- One blade of a two-blade propeller that turns anticlockwise, seen from above, on a crop-spraying drone.
- Propeller: 762 mm diameter, 254 mm pitch.
- Datum: the blade's pivot, a 10 mm upright post 28 mm from the rotor's axis. The blade swings freely about it, at least 90° either way, so that it can straighten in flight and be turned aside on the ground.
- The hub leaves 12 mm of height: a 1 mm washer below, a rubber one squeezed to 1 mm above, both 18 mm across. The hub's block, 22 mm wide, stands 15 mm inboard of the pivot.
- Thrust is 63 N per blade at 4,500 rpm, the governed limit; a loaded hover runs at 3,250 rpm.
- Sun, spray, light strikes from leaves.
- Blades are sold as spares and must match each other in weight.
- 1,800 a year, before spares.

Matching weight and twist at this volume point to a mould. I use PA6-GF30, stiff and tough enough for leaf strikes.

The root is an eye 28 mm across and 10 mm thick, with a 10.2 mm hole; it clears the hub's block by 1 mm. From there the chord grows to 67 mm about 100 mm out and tapers to 13 at the tip, while thickness falls from 9.4 to 1.7 mm. Twist follows the pitch, from about 18° at the widest part to 6° at the tip.

A solid 10 mm root would cool slowly and form voids. I core it from below with slots 2 mm wide at the mouth and 1.8 at the roof: a hairpin round the pivot and two flutes, along the line of pull, that run out in the neck. I estimate a pull of 2.7 kN at full speed. Beside the hole about 152 mm² remains, so the stress is 18 MPa; in the neck, with bending, I estimate 31 MPa. A spin test must prove it.

The model, in CadQuery:

```python
"""Blade CCW."""

from math import atan, cos, degrees, pi, radians, sin
import cadquery as cq

X = cq.Vector(1, 0, 0)
SIDES = (1, -1)


def polar(r, angle):
    return r * cos(radians(angle)), r * sin(radians(angle))


PROP_D = 762
PROP_PITCH = 254
BLADE_PIVOT = 28
ROOT_T = 10
ROOT_W = 28
POST_D = 10
BLADE = [  # x, leading edge, chord, thickness, share of the full twist and camber
    (0, 13.4, 26.8, 9.4, 0), (14, 13.6, 27.4, 9.4, 0), (28, 14.6, 31, 9, 0.15), (46, 17, 41, 8, 0.5), (68, 21, 56, 6.8, 0.85), (98, 24, 67, 5.7, 1), (135, 24, 63, 5, 1),
    (180, 22, 56, 4.4, 1), (230, 19, 48, 3.8, 1), (280, 15, 39, 3.1, 1), (320, 10, 30, 2.5, 1), (342, 5, 22, 2, 1), (PROP_D / 2 - BLADE_PIVOT, -1, 13, 1.7, 1),
]
AEROFOIL = [(0.7, 0.48), (0.35, 0.76), (0.12, 0.58), (0.03, 0.3), (0, 0), (0.03, -0.19), (0.12, -0.25), (0.35, -0.24), (0.7, -0.16)]
BLADE_NECK = [(0.82, 0.4), (0.45, 0.5), (0.14, 0.41), (0.03, 0.22), (0, 0), (0.03, -0.22), (0.14, -0.41), (0.45, -0.5), (0.82, -0.4)]
ROUND_THE_FOIL = [0, 0.27, 0.62, 0.87, 0.97, 1.02, 1.07, 1.17, 1.42, 1.77, 2.04]  # length of skin from the trailing edge to each point, in chords
TRAILING_EDGE, NECK_EDGE = 0.7, 2
CORE_W, CORE_R, CORE_FROM, CORE_TO, CORE_ROOF, CORE_FALL = 2.2, 9.9, 6.5, 115, 4.1, 0.9


def blade_plane(x, share):
    """The plane of a blade section: its x runs along the chord to the leading edge."""
    twist = share * degrees(atan(PROP_PITCH / (2 * pi * (x + BLADE_PIVOT))))
    along, up = polar(1, twist)
    return cq.Plane(origin=(x, 0, 0), xDir=(0, along, up), normal=X)


def blade_form():
    """It turns anticlockwise seen from above."""
    sections = []
    for x, lead, chord, thick, share in BLADE:
        shape = [
            (nx * (1 - share) + fx * share, ny * (1 - share) + fy * share)
            for (nx, ny), (fx, fy) in zip(BLADE_NECK, AEROFOIL)
        ]
        edge = NECK_EDGE * (1 - share) + TRAILING_EDGE * share
        points = [(lead - chord, edge / 2), *[(lead - px * chord, py * thick) for px, py in shape], (lead - chord, -edge / 2)]
        section = cq.Workplane(blade_plane(x, share)).spline(points, parameters=ROUND_THE_FOIL).close()
        sections.append(section.val())
    root = cq.Workplane("XY").circle(ROOT_W / 2).extrude(ROOT_T / 2, taper=2).mirror("XY", union=True)
    return cq.Workplane(obj=cq.Solid.makeLoft(sections)).union(root)


def blade_cores(form):
    base = cq.Workplane("XY", origin=(0, 0, -ROOT_T))
    outer, inner = [
        base.pushPoints([(CORE_TO / 2, 0)])
        .slot2D(CORE_TO + 2 * CORE_R + s * CORE_W, 2 * CORE_R + s * CORE_W)
        .extrude(2 * ROOT_T, taper=s, combine=False)
        for s in SIDES
    ]
    ribs = (
        base.pushPoints([((CORE_FROM + CORE_TO) / 2, s * CORE_R / 3) for s in SIDES])
        .slot2D(CORE_TO - CORE_FROM, CORE_W)
        .extrude(2 * ROOT_T, taper=1, combine=False)
    )
    roof = form.rotate((0, 0, 0), (0, 1, 0), CORE_FALL).translate((0, 0, -CORE_ROOF))
    return outer.cut(inner).union(ribs).intersect(roof)


def make_blade_ccw():
    form = blade_form()
    post = cq.Workplane("XY").cylinder(2 * ROOT_T, (POST_D + 0.2) / 2)
    return form.cut(blade_cores(form)).cut(post)


result = make_blade_ccw()
```
